We need a guard for the chain that joins the two axles of a greenhouse cart, 30 a year. It keeps stems, leaves and fingers out.

Measure outward from the outer ends of the wheels, lengthwise from mid-cart, and down from the tops of two cross tubes. These tubes are 30 mm wide, with centre lines at ±470 mm. The axles are at ±331 mm, 33 mm down. The 06B chain runs 22 mm outward, and its loop has a 27 mm outside radius at the axles. The axles' end screws reach 35 mm outward and turn.

The lower run may sag 15 mm, and should then meet a nylon strip 2 mm thick and 20 mm wide. Castors sweep the space below the tubes beyond ±400 mm. The tubes' tops are 135 mm above the floor, and a 51 mm pipe must pass underneath. The guard has to go on with the chain already fitted.

I bend a channel from 2 mm 5052 sheet, open toward the wheels, so it slides on from outside over the finished chain. It is 38 mm wide and 83 mm high, and starts 4 mm outside the wheels. Its outer wall stays 5 mm clear of the axles' screws.

The lower run's underside is 60 mm below the tube tops. The channel's floor lies at 78, so above the 2 mm strip the chain has about 16 mm to sag. The bottom ends 55 mm above the floor, over the pipe.

The channel is 740 mm long, which covers both sprockets and stops short of the castors. Only its top flange runs on, as two flat ears, to the cross tubes. Each ear takes one M4 screw into a rivet nut, in a 5 mm hole that forgives the welded frame.

A plain channel would not keep fingers out. Both its ends would be open, and so would the inner side between the wheels, each 12 mm from the chain and in reach of a hand under the cart. So the outer wall has a tab at each end, bent in 36 mm to close it, with only 4 mm left above and below. The inner side takes a second piece, which I ask of the designer of the cart's covers: a 1 mm sheet angle of the same alloy, 600 mm long and 83 mm deep, with an 18 mm lip. The lip has three 5 mm holes, 250 mm apart and 10 mm from the angle's wheel side. Until that angle is fitted, the inner side is open and the cart must not run. Once the channel is on, the angle drops into the 4 mm gap between wheels and channel. With a 1 mm inside bend, it stays 2 mm clear of the turning wheels, whose own faces cover the rest of that side.

The angle's lip lies on the top flange and takes three M4 x 6 screws into clinch nuts pressed in from below. The screws end 4 mm above the chain. To take the channel off, lift the angle out first. That makes four bends in the channel and a second blank with one, and no tool at 30 a year.

The model, in FreeCAD:

```python
"""Axle chain guard. x runs outward from the cart's middle, with the wheels' outer ends at 250; y runs lengthwise from mid-cart; z runs up from the floor, with the cross tubes' tops at 135."""

import math

import FreeCAD as App
import Part
from FreeCAD import Vector

SKIRT_Z = 55
SHEET, SHEET_R, COVER_HOLE = 2, 2, 5  # aluminium covers, their inside bend radius, and the holes for M4 that let them line up
TUBE = 30
RAIL_Z = 150
CASTOR_Y = 470
CHANNEL_X, CHANNEL_Y, CHANNEL_Z, CHANNEL_SCREW_X = (254, 292), 370, SKIRT_Z, 266  # the guard of the chain that joins the axles
END_GAP = 4  # above and below the tabs that close the channel's ends
INNER_SCREWS, CLINCH_HOLE = [(262, y) for y in (-250, 0, 250)], 5.4  # clinch nuts M4 under the top flange hold the sheet angle that shuts the inner side, a piece of its own


def disc(d, z0, z1, at):
    return [Part.makeCylinder(d / 2, z1 - z0, Vector(x, y, z0)) for x, y in at]


def outline(points):
    """A face from square corners (u, v, radius)."""
    corners = [Vector(u, v, 0) for u, v, r in points]
    starts, ends, arcs = [], [], []
    for i, (u, v, r) in enumerate(points):
        p = corners[i]
        back = (corners[i - 1] - p).normalize()
        ahead = (corners[(i + 1) % len(corners)] - p).normalize()
        starts.append(p + back * r)
        ends.append(p + ahead * r)
        middle = p + (back + ahead) * (r * (1 - math.sqrt(0.5)))
        arcs.append(Part.Arc(starts[-1], middle, ends[-1]).toShape() if r else None)
    edges = []
    for i, arc in enumerate(arcs):
        if arc:
            edges.append(arc)
        edges.append(Part.LineSegment(ends[i], starts[(i + 1) % len(starts)]).toShape())
    return Part.Face(Part.Wire(edges))


def oblong(x0, x1, y0, y1, r=0):
    return outline([(x0, y0, r), (x1, y0, r), (x1, y1, r), (x0, y1, r)])


def folded(u0, u1, v0, v1, t, r):
    """The section of a sheet t thick, folded to a U that is open at u0, with this inside radius."""
    return outline([
        (u0, v0, 0), (u1, v0, r + t), (u1, v1, r + t), (u0, v1, 0),
        (u0, v1 - t, 0), (u1 - t, v1 - t, r), (u1 - t, v0 + t, r), (u0, v0 + t, 0),
    ])


RIVET_HT = 1  # head thickness
RAIL_UNDER = RAIL_Z - TUBE / 2
CHANNEL_TOP, CHANNEL_SCREWS = RAIL_UNDER + RIVET_HT + SHEET, [(CHANNEL_SCREW_X, y) for y in (-CASTOR_Y, CASTOR_Y)]

(inner, outer), t, end = CHANNEL_X, SHEET, CASTOR_Y + TUBE / 2

section = folded(inner, outer, CHANNEL_Z, CHANNEL_TOP, t, SHEET_R)
section.rotate(Vector(0, 0, 0), Vector(1, 0, 0), 90)
section.translate(Vector(0, -CHANNEL_Y, 0))
guard = section.extrude(Vector(0, 2 * CHANNEL_Y, 0))

flange = oblong(inner, 2 * CHANNEL_SCREW_X - inner, -end, end, 4)
flange.translate(Vector(0, 0, CHANNEL_TOP - t))
guard = guard.fuse(flange.extrude(Vector(0, 0, t))).removeSplitter()

cuts = disc(COVER_HOLE, CHANNEL_TOP - t, CHANNEL_TOP, CHANNEL_SCREWS)
cuts += disc(CLINCH_HOLE, CHANNEL_TOP - t, CHANNEL_TOP, INNER_SCREWS)
low, high, deep = CHANNEL_Z + t + END_GAP, CHANNEL_TOP - t - END_GAP, t + SHEET_R + 1
for y in (-CHANNEL_Y, CHANNEL_Y - deep):  # room for the tabs' bends, with a slit of 1 beside each
    cuts.append(Part.makeBox(t, deep, high - low + 2, Vector(outer - t, y, low - 1)))
guard = guard.cut(cuts)

wall = folded(inner, outer, -CHANNEL_Y, CHANNEL_Y, t, SHEET_R)  # the outer wall with its end tabs
wall.translate(Vector(0, 0, low))
guard = guard.fuse(wall.extrude(Vector(0, 0, high - low))).removeSplitter()

result = guard
Part.show(result)
```
